- Lets a shopkeeper set a hanging scale to zero with two fingers, often with damp hands.
- It is the nut on an upright M6 × 1 screw that can't turn. Turning the knob raises or lowers the screw by up to 5.5 mm from its middle position.
- It rests and turns on a flat steel seat, 16 mm across with a 6.4 mm hole. In the middle position the screw's end stands 15 mm above this seat.
- The hanger's legs rise either side, 45.5 mm apart inside; fingers must fit between.
- Pull on the thread: about 9 N with an empty pan, 107 N at full load, 140 N in overload. The setting must stay put.
- Needed: 30,000 a year.

Fingers need grip and room, so the rim is 25 mm across, which leaves 10 mm to each leg. It has 28 knurls, 0.4 mm deep. A 15.5 mm hub lifts the rim 5 mm off the seat, so fingertips don't scrape the plate below.

The material is free-cutting C360 brass. It turns and knurls cleanly from bar, needs no plating and runs well on steel. Hub, knurl and thread are cut in one set-up, which keeps the seat square to the thread; the shallow cone on top takes a second.

The thread runs the full 12 mm. With the screw at its lowest, 9.5 mm still engages. At full load and a friction of 0.15, turning takes 107 N × 1.4 mm = 0.15 N m, or 6 N at each of two fingers. The same friction keeps the setting.

The part in FreeCAD (millimetres):

```python
"""Knob."""

import FreeCAD as App
import Part
from FreeCAD import Vector

M6 = 6
KNOB_D, KNOB_HUB_D, KNOB_HUB_H, KNOB_RIM_H, KNOB_CONE, KNOB_TOP_D = 25, 15.5, 5, 5.5, 1.5, 10
KNURLS, KNURL_DEPTH = 28, 0.4
KNOB_H = KNOB_HUB_H + KNOB_RIM_H + KNOB_CONE
KNOB_PROFILE = [(KNOB_HUB_D / 2 - 0.5, 0), (KNOB_HUB_D / 2, 0.5), (KNOB_HUB_D / 2, KNOB_HUB_H), (KNOB_D / 2 - 0.8, KNOB_HUB_H),
                (KNOB_D / 2, KNOB_HUB_H + 0.8), (KNOB_D / 2, KNOB_H - KNOB_CONE - 0.8), (KNOB_D / 2 - 0.8, KNOB_H - KNOB_CONE),
                (KNOB_HUB_D / 2, KNOB_H - KNOB_CONE), (KNOB_TOP_D / 2, KNOB_H)]

Z_AXIS = Vector(0, 0, 1)

r, c = KNOB_D / 2 + 0.5, KNURL_DEPTH + 0.5
square = Part.makePolygon([Vector(r + c, 0, 0), Vector(r, c, 0), Vector(r - c, 0, 0), Vector(r, -c, 0), Vector(r + c, 0, 0)])
knurl = Part.Face(square).extrude(Vector(0, 0, KNOB_H))
knurls = [knurl.rotated(Vector(0, 0, 0), Z_AXIS, i * 360 / KNURLS) for i in range(KNURLS)]

points = [Vector(x, 0, z) for x, z in [(M6 / 2, 0), *KNOB_PROFILE, (M6 / 2, KNOB_H)]]
profile = Part.Face(Part.makePolygon(points + points[:1]))
knob = profile.revolve(Vector(0, 0, 0), Z_AXIS, 360).cut(knurls)

result = knob
Part.show(result)
```
